This gold cover closes the top of a wall-mounted barber pole, sheds blown rain and comes off with a screwdriver whenever the lamp is changed. Measured from the seam, the collar below is 215.6 mm across with a tongue 210.6 mm across standing 2.5 mm up, and two M4 screws, 99.5 mm either side of the axis, go down to nuts held under flat pads that lie 20 mm below the seam. The cover may rise 115 mm, carries only its own weight, closes a space with low-voltage wiring, and is needed 10,000 times a year.

A ball of 89.5 mm radius running into a flared rim gives the traditional shape and sheds water. It rises 101 mm. The wall is 3 mm of flame-retardant ABS, injection moulded and coated gold.

At the seam the rim laps over the collar's tongue. The recess is 2.5 mm deep with 0.8 mm of play all round, which leaves a lip about 1.5 mm thick. Rain running down the outside has to climb behind the lip to get in.

The screws would bend the rim if they pulled on it alone. So a post about 8 mm across surrounds each screw and reaches down 20 mm to the pad, where it takes the clamping force.

The screw heads sit in 10 mm notches cut straight down into the flare, on 3 mm floors. Notches, posts and holes all lie along the mould's pull, so no slide is needed.

The part in CadQuery (millimetres):

```python
"""Upper dome."""

from math import radians, tan
import cadquery as cq

HEIGHT = 690
EXPOSED = 358  # clear length between the collars
WALL = 3  # collar and dome
DRAFT = 0.6
SLOPE = tan(radians(DRAFT))
M4_CLEAR = 4.5
BAND_R = 108
PARTING = 45
SEAM = 65
TONGUE_R, TONGUE_H, LAP_PLAY = 105.3, 2.5, 0.8  # half lap: it leaves the dome's rim half its wall
BOLT_R = 99.5
RIM_R = BAND_R - (SEAM - PARTING) * SLOPE
DOME_H = (HEIGHT - EXPOSED) / 2 - SEAM
DOME_R = 89.5
FLARE_R, FLARE_CENTRE = 28, (80.5, -5)
NOTCH_D, NOTCH_FLOOR = 10, 11
POST_D = 8.4  # reaches down to the collar's nut well
SIDES = (-1, 1)
BOLTS = [(0, s * BOLT_R) for s in SIDES]


def dome_form(inset):
    """Ball and flared rim, so far inside the outer skin."""
    profile = (
        cq.Sketch()
        .push([(0, DOME_H - DOME_R)])
        .circle(DOME_R - inset)
        .reset()
        .push([FLARE_CENTRE])
        .circle(FLARE_R - inset)
        .reset()
        .push([(RIM_R / 2, (DOME_H + 1) / 2)])
        .rect(RIM_R, DOME_H + 1, mode="i")
        .reset()
        .clean()
    )
    return cq.Workplane("XZ").placeSketch(profile).revolve(360, (0, 0, 0), (0, 1, 0))


def dome_room():
    """The dome's hollow, round the seats of its screws."""
    seats = (
        cq.Workplane("XY", origin=(0, 0, NOTCH_FLOOR - WALL))
        .pushPoints(BOLTS)
        .circle(NOTCH_D / 2 + 2)
        .extrude(NOTCH_FLOOR, taper=-DRAFT)
    )
    posts = (
        cq.Workplane("XY", origin=(0, 0, TONGUE_H))
        .pushPoints([(0, s * (BOLT_R + POST_D / 2)) for s in SIDES])
        .slot2D(2 * POST_D, POST_D, 90)
        .extrude(NOTCH_FLOOR - TONGUE_H, taper=-DRAFT)
    )
    return (
        cq.Workplane("XY")
        .circle(TONGUE_R + LAP_PLAY)
        .extrude(TONGUE_H)
        .faces(">Z")
        .edges()
        .fillet(LAP_PLAY)
        .union(dome_form(WALL))
        .cut(seats)
        .cut(posts)
    )


def dome_screw_holes():
    return (
        cq.Workplane("XY", origin=(0, 0, PARTING - SEAM))
        .pushPoints(BOLTS)
        .circle(M4_CLEAR / 2)
        .extrude(SEAM - PARTING + NOTCH_FLOOR, taper=-DRAFT)
    )


post_h = SEAM - PARTING + TONGUE_H
posts = (
    cq.Workplane("XY", origin=(0, 0, PARTING - SEAM))
    .pushPoints(BOLTS)
    .circle(POST_D / 2 - 0.1 - post_h * SLOPE)
    .extrude(post_h, taper=-DRAFT)
)
notches = (
    cq.Workplane("XY", origin=(0, 0, NOTCH_FLOOR))
    .pushPoints(BOLTS)
    .circle(NOTCH_D / 2)
    .extrude(NOTCH_FLOOR, taper=-DRAFT)
)

result = (
    dome_form(0)
    .cut(dome_room())
    .union(posts)
    .cut(notches)
    .cut(dome_screw_holes())
)
```
